Half of the housing that hangs inside a self-rolling pet ball and holds its drive. Datum: housing centre, y along the ball's axis, z toward the button. The halves meet at z = 0.

- Wheel on the y axis: 7.8 mm journals, 10 mm collars from y = -25.8 to -21.8, teeth 24.75 mm across between them, hub end at -19.8.
- Motor parallel to y at x = -15, y = -15.5 to 9.5: can 20.1 mm, 15.1 over flats across x, end bosses 6.15.
- A 4 mm pin slides and turns on the axis, leaving at +y; its bush starts at y = 31.2.
- Board, 1 mm, upper face at z = 3.5; 2.2 mm holes at (18.5, 5) and (2.6, -14).
- Under the board: micro-USB socket, 7.5 x 2.5, at y = 5, opening toward +x; the pin's block, 8 mm wide, from y = 19.4; cell, 20.5 x 32 x 9, from y = -19.05; 0.5 mm contact wire, coiled round a screw post at (12, 19.5), its leg over the pin's flange at y = 27.15.
- Above the board: aerial coil, 4.5 mm, parallel to y at x = 23.4, z = 9.6.
- Pinion on the motor's shaft, 7.25 mm across, y = -25.4 to -19.9; the housing keeps it on. Weight, 4 x 24.5 x 16, on the motor's outer flat.
- Button cap, 9 mm, at (0, 13), outer face near z = 14.
- The housing passes a neck of 32 mm radius, and should stay centred there.
- Four 2 x 8 screws come through the other half.
- Falls: 220 N at each pole. Lamps inside must show.
- 200,000 a year.

Lamps must show through, and 200,000 a year pays for a tool, so this is injection moulded in clear ABS. The parting face contains the axis. Every seat is then a half-round that pulls straight out, and the tool needs no slides.

The wall is 1.5 mm. The journals run in seats of 8 mm and the pin in 4.2. A collar carries the pin's seat out to y = 30.7, which gives 3.2 mm of guide and stops 0.5 short of the bush. With 0.5 mm of running room, the wheel's teeth need slightly more depth than the tray has, so a channel in the floor takes them and leaves about 1 mm.

Ribs cradle the motor's can, and notches take its bosses. The board lies on ribs, located by a peg and held by one screw. Posts of 4.2 mm have 1.6 mm pilots for the screws, and short spigots and a lip 0.8 mm high locate the other half. Outside, two fins reach a radius of 31 mm, 1 mm clear of the neck.

CAD program (build123d, mm):

```python
"""Front box half."""

import functools
import math
from build123d import *

DRAFT, RIB_DRAFT = 1, 0.5
NECK_BORE_R = 32
PLAY, LEAD_IN = 0.2, 0.5  # running play of moulded seats, and their chamfers
BOX_HALF, BOX_DEPTH, BOX_CORNER_R, WALL = 29, 14, 33.5, 1.5
SIDE_DRAFT, CORNER_DRAFT, EDGE_R, BLEND_R = 1.5, 7, 4, 6
LIP_WIDTH, LIP_HEIGHT, LIP_GAP, FIT = 0.7, 0.8, 16, 0.1
RIB = 1.1
CORNER_SCREWS, INNER_SCREW = [(18, -24.5), (-23, -19.5), (-23, 19.5)], (12, 19.5)
SCREWS = [*CORNER_SCREWS, INNER_SCREW]
POST_D = 4.2
PILOT_D = 1.6
SPIGOT = 1
SCREW_D = 2
PILOT_DEPTH = 11
PORT_D, PORT_ANGLE = 5, 38  # light ports beside the lamps
COLLAR_D, COLLAR_TOP, COLLAR_CHAMFER = 8, 30.7, 0.9  # the pin's guide, which stands in the flared mouth round the pin's bush
FIN_X, FIN_R = 12, NECK_BORE_R - 1  # the fins keep the core upright in the neck of the open shell, its pin within 3 of the axis
FIN_FOOT, FIN_TIP, FIN_ROOT, FIN_CORNER = (-12, 11), (3, 9), 1.4, 2
MODULE = 0.5
PINION_TEETH = 12
WHEEL_TEETH = 48
SHIFT = 0.25
MOTOR_X = -MODULE * (PINION_TEETH + WHEEL_TEETH) / 2
MOTOR_FACE, MOTOR_LENGTH, MOTOR_D, MOTOR_FLATS = -15.5, 25, 20.1, 15.1  # size 130 can
MOTOR_BOSS_D = 6.15
SHAFT_LENGTH = 9.4
MOTOR_END = MOTOR_FACE + MOTOR_LENGTH
CRADLES = (-10, 4)
PINION_WIDTH = 5.5
FLAT_LENGTH = 5
PINION_AT = MOTOR_FACE - SHAFT_LENGTH + FLAT_LENGTH - PINION_WIDTH
WHEEL_BOTTOM = -25.3
WHEEL_WIDTH = 3
JOURNAL_D = 7.8
THRUST_LOW = -25.8
THRUST_HIGH = -21.8
HUB_TOP = -19.8
HUB_SEAT_TOP, BRACE_LENGTH = HUB_TOP + 0.5, 8  # the braced seat stands past the hub, and keeps the cell off it
GREASE_WIDTH, GREASE_LENGTH, GREASE_DEPTH, GREASE_AT = 3, 1, 1.5, -27.4  # a well in each half of the outer seat, square to the unbalance
GEAR_ROOM = 0.5  # between the gears and the box
WEIGHT_WIDTH = 16
WEIGHT_THICK = 4
WEIGHT_X = MOTOR_X - MOTOR_FLATS / 2 - FIT
PIN_D = 4
BLOCK_BOTTOM = 19.4
RIM_LEAD_IN = 0.8
BOARD_Z, BOARD_THICK = 2.5, 1
BOARD_FACE = BOARD_Z + BOARD_THICK
BOARD_SCREW = (18.5, 5)
BOARD_PEG = (2.6, -14)
BOARD_HOLE = 2.2
PEG_POST_D = 3.2
CELL_RESTS, REST_SPAN, BLOCK_REST_X, HEEL_REST = (2.3, 11.7), (-7, 1.5), 5.3, (25.9, -11)  # ribs that the board lies on, between its parts
AERIAL_AT, AERIAL_Z, AERIAL_D, AERIAL_LENGTH = (23.4, -11.9), 9.6, 4.5, 22  # its leg and its coil, far from cell and motor
SADDLES = (-5, 8.5)
LAMPS = [(18.7, 12.8), (23.3, -4), (18.6, -17.7)]
USB_AT = 5
USB_WIDTH = 7.5
BUTTON_AT = (0, 13)
STROKE = 0.25
CAP_D = 9
CAP_FLANGE_D = 12
CAP_FLANGE = 1
CAP_KEY = 1
CAP_PLAY = 0.4  # free travel, so that no tolerance holds the switch down
CAP_Z = BOX_DEPTH - WALL - CAP_PLAY - CAP_FLANGE
CELL_LENGTH = 32
CELL_PLAY = 0.25
CELL_AT = (4.3, HUB_SEAT_TOP + CELL_PLAY + CELL_LENGTH / 2)
BAY_END = CELL_AT[1] + CELL_LENGTH / 2 + CELL_PLAY
BASE = (Align.CENTER, Align.CENTER, Align.MIN)
CORNER = (Align.MIN, Align.MIN)


def tan(degrees):
    return math.tan(math.radians(degrees))


def other_leg(radius, leg):
    return math.sqrt(radius ** 2 - leg ** 2)


def on_ball(longitude, latitude):
    """The unit vector to a place on the ball."""
    return Vector(1, 0, 0).rotate(Axis.Y, -latitude).rotate(Axis.Z, longitude)


@functools.cache
def box_body(side, inset=0):
    """A drafted square tray, its corners cut by a cone so that it clears the inside of the ball; inset gives the faces so far inside."""
    depth, corner = BOX_DEPTH - inset, BOX_CORNER_R - inset
    with BuildPart() as body:
        with BuildSketch():
            Rectangle(2 * (BOX_HALF - inset), 2 * (BOX_HALF - inset))
        extrude(amount=depth, taper=SIDE_DRAFT)
        Cone(corner, corner - depth * tan(CORNER_DRAFT), depth, align=BASE, rotation=(0, 0, 45), mode=Mode.INTERSECT)
        fillet(body.edges().filter_by(GeomType.HYPERBOLA), BLEND_R - inset)
        fillet(body.faces().sort_by(Axis.Z)[-1].edges(), EDGE_R - inset)
        if side < 0:
            mirror(about=Plane.XY, mode=Mode.REPLACE)
    return body.part


def upright(outline, top, side, draft=RIB_DRAFT):
    """A rib or boss of that outline, top away from the parting, that widens down into the floor."""
    with BuildPart() as solid:
        with BuildSketch(Plane.XY.offset(side * top)) as tip:
            add(outline)
        extrude(tip.sketch, BOX_DEPTH - top, dir=(0, 0, side), taper=-draft)
    return solid.part


def rib(x0, x1, y0, y1, top, side):
    return upright(strip(x0, x1, y0, y1), top, side)


def strip(x0, x1, y0, y1):
    with BuildSketch() as outline:
        with Locations((x0, y0)):
            Rectangle(x1 - x0, y1 - y0, align=CORNER)
    return outline.sketch


def disc(at, diameter, open_outward=False):
    """A round outline, or a U that opens away from the box's middle."""
    with BuildSketch() as outline:
        with Locations(Location(at, math.degrees(math.atan2(at[1], at[0])))):
            Circle(diameter / 2)
            if open_outward:
                Rectangle(8, diameter, align=(Align.MIN, Align.CENTER))
    return outline.sketch


def along_axis(diameter, y0, y1, x=0, z=0):
    """A cylinder parallel to the polar axis."""
    with BuildPart() as rod:
        with BuildSketch(Plane.XZ.offset(-y0)):
            with Locations((x, z)):
                Circle(diameter / 2)
        extrude(amount=y0 - y1)
    return rod.part


def lip(width, height):
    """The band along the inside of the rim where the halves step into each other; it stops short of the bearings."""
    with BuildPart() as band:
        with BuildSketch() as rim:
            add(box_body(1, WALL - width).faces().sort_by(Axis.Z)[0])
            add(box_body(1, WALL + width - LIP_WIDTH).faces().sort_by(Axis.Z)[0], mode=Mode.SUBTRACT)
            Rectangle(LIP_GAP - 2 * (width - LIP_WIDTH), 4 * BOX_HALF, mode=Mode.SUBTRACT)
        extrude(rim.sketch, height, dir=(0, 0, -1))
    return band.part


def box_envelope(side):
    """The half's outside, with its share of the pin's collar."""
    with BuildPart() as envelope:
        add(along_axis(COLLAR_D, BOX_HALF - 1, COLLAR_TOP))
        chamfer(envelope.edges().sort_by(Axis.Y)[-1], COLLAR_CHAMFER)
        split(bisect_by=Plane.XY, keep=Keep.TOP if side > 0 else Keep.BOTTOM)
        add(box_body(side))
    return envelope.part


def fin(x, side):
    """A blade on the box's face; its slope leads the core into the neck."""
    with BuildPart() as blade:
        for z, thick, span in (BOX_DEPTH - WALL / 2, FIN_ROOT, FIN_FOOT), (other_leg(FIN_R, FIN_X + RIB / 2), RIB, FIN_TIP):
            with BuildSketch(Plane.XY.offset(side * z)):
                add(strip(x - thick / 2, x + thick / 2, *span))
        loft(ruled=True)
        fillet(blade.faces().sort_by(Axis.Z)[-1 if side > 0 else 0].edges().filter_by(Axis.X), FIN_CORNER)
    return blade.part


def box_half(side, fittings):
    """The tray with what both halves have: seats for wheel, pin and motor, room for the wheel's teeth, the pinion's keeper, the weight's pocket and the fins."""
    wall, inner_flat = -BOX_HALF, MOTOR_X + MOTOR_FLATS / 2 + 1.5 * FIT
    nose, tail = MOTOR_FACE - 1.5 * FIT, MOTOR_END + 1.5 * FIT
    tips = MODULE * (WHEEL_TEETH + 2 - 2 * SHIFT)
    partition_end, partition_top = (CRADLES[1] + 2, BOARD_FACE) if side > 0 else (BAY_END + RIB / 2, 1)  # it carries the board's edge, or walls the cell's bay
    with BuildPart() as inside:
        add(rib(-7, 7, THRUST_HIGH + PLAY, HUB_SEAT_TOP, 0, side))
        add(rib(-6, 6, wall, THRUST_LOW - PLAY, 0, side))
        add(rib(MOTOR_X - RIB / 2, MOTOR_X + RIB / 2, wall, PINION_AT - GEAR_ROOM - PLAY, 0, side))
        add(rib(wall, MOTOR_X + 5.5, nose - RIB - PLAY, nose, 0, side))
        add(rib(wall, MOTOR_X + 4.2, tail, tail + RIB + PLAY, 0, side))
        add(rib(inner_flat, inner_flat + RIB, CRADLES[0] - 2, partition_end, partition_top, side))
        for y in CRADLES:
            add(rib(wall, inner_flat + RIB / 2, y - RIB / 2, y + RIB / 2, WEIGHT_WIDTH / 2 + PLAY, side))
            add(rib(wall, WEIGHT_X - WEIGHT_THICK - PLAY - FIT, y - RIB / 2 + FIT, y + RIB / 2 - FIT, 1, side))
        with BuildSketch(Plane.XZ.offset(-MOTOR_FACE)):
            with Locations((MOTOR_X, 0)):
                add(motor_outline(FIT))
        extrude(amount=-MOTOR_LENGTH, mode=Mode.SUBTRACT)
        add(fittings)
        add(box_body(side, WALL / 2), mode=Mode.INTERSECT)
    with BuildPart() as half:
        add(box_envelope(side))
        add(box_body(side, WALL), mode=Mode.SUBTRACT)
        add(inside.part)
        add([fin(x, side) for x in (-FIN_X, FIN_X)])
        with Locations((0, GREASE_AT)):
            Box(GREASE_WIDTH, GREASE_LENGTH, JOURNAL_D + PLAY + 2 * GREASE_DEPTH, mode=Mode.SUBTRACT)
        add(along_axis(JOURNAL_D + PLAY, -BOX_HALF - 1, HUB_TOP + 1), mode=Mode.SUBTRACT)
        add(along_axis(tips + 2 * GEAR_ROOM, WHEEL_BOTTOM - GEAR_ROOM, WHEEL_BOTTOM + WHEEL_WIDTH + GEAR_ROOM), mode=Mode.SUBTRACT)
        add(along_axis(PIN_D + PLAY, BOX_HALF - 3, COLLAR_TOP + 1), mode=Mode.SUBTRACT)
        add(along_axis(MOTOR_BOSS_D + FIT / 2, MOTOR_FACE - 3, MOTOR_END + 3, MOTOR_X), mode=Mode.SUBTRACT)
    return half.part


def usb_opening():
    with BuildPart() as opening:
        with Locations((BOX_HALF, USB_AT, -LIP_HEIGHT - PLAY)):
            Box(4, USB_WIDTH + 2 * PLAY, LIP_HEIGHT + BOARD_Z + 2 * PLAY, align=BASE)
    return opening.part


def light_ports(side):
    """Half-round notches in the back half's rim; the front half's lip stops short of them."""
    with BuildPart() as ports:
        for x, y, heading in (BOX_HALF, LAMPS[1][1], 0), (*tuple(on_ball(PORT_ANGLE, 0) * BOX_CORNER_R)[:2], PORT_ANGLE):
            with Locations(Location((x, y), heading)):
                if side > 0:
                    Box(5, PORT_D, 2 * LIP_HEIGHT, align=(Align.CENTER, Align.CENTER, Align.MAX))
                else:
                    Cylinder(PORT_D / 2, 5, rotation=(0, 90, 0))
    return ports.part


def wire_lead_in():
    """A chamfer on the rim that eases the contact wire and the pin's flange in, as the board is laid down."""
    inner = BOX_HALF - WALL
    with BuildPart() as wedge:
        with BuildSketch(Plane.YZ):
            Polygon((inner - LEAD_IN, 0), (inner + RIM_LEAD_IN, 0), (inner - LEAD_IN, RIM_LEAD_IN + LEAD_IN), align=None)
        extrude(amount=LIP_GAP / 2 - LEAD_IN, both=True)
    return wedge.part


def board_rests():
    """Ribs up to the board's face: behind the cell, on both sides of the pin block, and at the free corner."""
    braces = [(x, HUB_SEAT_TOP - PLAY, HUB_SEAT_TOP + BRACE_LENGTH) for x in (-BOARD_PEG[0], BOARD_PEG[0])]
    behind_cell = [(x, *REST_SPAN) for x in CELL_RESTS]
    beside_block = [(x, BLOCK_BOTTOM - LEAD_IN, BOX_HALF) for x in (-BLOCK_REST_X, BLOCK_REST_X)]
    hx, hy = HEEL_REST
    return [*(rib(x - RIB / 2, x + RIB / 2, y0, y1, BOARD_FACE, 1) for x, y0, y1 in braces + behind_cell + beside_block),
            rib(hx, BOX_HALF, hy - RIB / 2, hy + RIB / 2, BOARD_FACE, 1)]


def aerial_saddles():
    x, y = AERIAL_AT
    with BuildPart() as saddles:
        add([rib(x - AERIAL_D / 2 - RIB, BOX_HALF, at - RIB / 2, at + RIB / 2, AERIAL_Z + LEAD_IN, 1) for at in SADDLES])
        add(along_axis(AERIAL_D + FIT, y, y + AERIAL_LENGTH, x, AERIAL_Z), mode=Mode.SUBTRACT)
    return saddles.part


def button_hole():
    with BuildPart() as hole:
        with Locations((*BUTTON_AT, BOX_DEPTH - WALL)):
            Cone(CAP_D / 2 + PLAY, CAP_D / 2 + PLAY + WALL * tan(DRAFT), WALL, align=BASE)
    return hole.part


def pilot(at, top):
    """The cored hole that a tapping screw cuts its thread in, from the height top; it goes past the screw's tip, to core out the post."""
    depth = min(PILOT_DEPTH, BOX_DEPTH - WALL - top)
    with BuildPart() as hole:
        with Locations((*at, top)):
            Cone(PILOT_D / 2 + depth * tan(RIB_DRAFT) / 2, PILOT_D / 2 - depth * tan(RIB_DRAFT) / 2, depth, align=BASE)
            Cone(SCREW_D / 2 + FIT, PILOT_D / 2 - FIT, LEAD_IN, align=BASE)
    return hole.part


@functools.cache
def make_front_half():
    (ix, iy), (tx, ty), (bx, by) = INNER_SCREW, CORNER_SCREWS[1], BUTTON_AT
    key = by - CAP_FLANGE_D / 2
    fittings = [*(upright(disc(at, POST_D), 0, 1) for at in SCREWS),
                upright(disc(BOARD_SCREW, POST_D), BOARD_FACE, 1), upright(disc(BOARD_PEG, PEG_POST_D), BOARD_FACE, 1),
                *board_rests(), aerial_saddles(),
                rib(tx - RIB, tx + RIB, ty, MOTOR_FACE - RIB, 0, 1),
                rib(ix - 3.4, ix + 3.4, iy - RIB / 2, iy + RIB / 2, BOARD_FACE, 1),
                rib(bx - CAP_KEY / 2, bx + CAP_KEY / 2, key - 1, key + CAP_KEY - PLAY, CAP_Z - 2 * STROKE, 1)]
    with BuildPart() as half:
        add(box_half(1, fittings))
        add(lip(LIP_WIDTH, LIP_HEIGHT))
        with Locations(*[(*at, -SPIGOT) for at in SCREWS]):
            Cone(POST_D / 2 - PLAY, POST_D / 2, SPIGOT, align=BASE)
        with Locations((*BOARD_PEG, BOARD_Z + FIT)):
            Cone(BOARD_HOLE / 2 - PLAY, BOARD_HOLE / 2 - FIT, BOARD_THICK - FIT, align=BASE)
        add([pilot(at, -SPIGOT) for at in SCREWS] + [pilot(BOARD_SCREW, BOARD_FACE)], mode=Mode.SUBTRACT)
        add([usb_opening(), button_hole(), light_ports(1), wire_lead_in()], mode=Mode.SUBTRACT)
    return half.part


def motor_outline(play=0):
    with BuildSketch() as outline:
        Circle(MOTOR_D / 2 + play)
        Rectangle(MOTOR_FLATS + 2 * play, 2 * MOTOR_D, mode=Mode.INTERSECT)
    return outline.sketch


result = make_front_half()
```
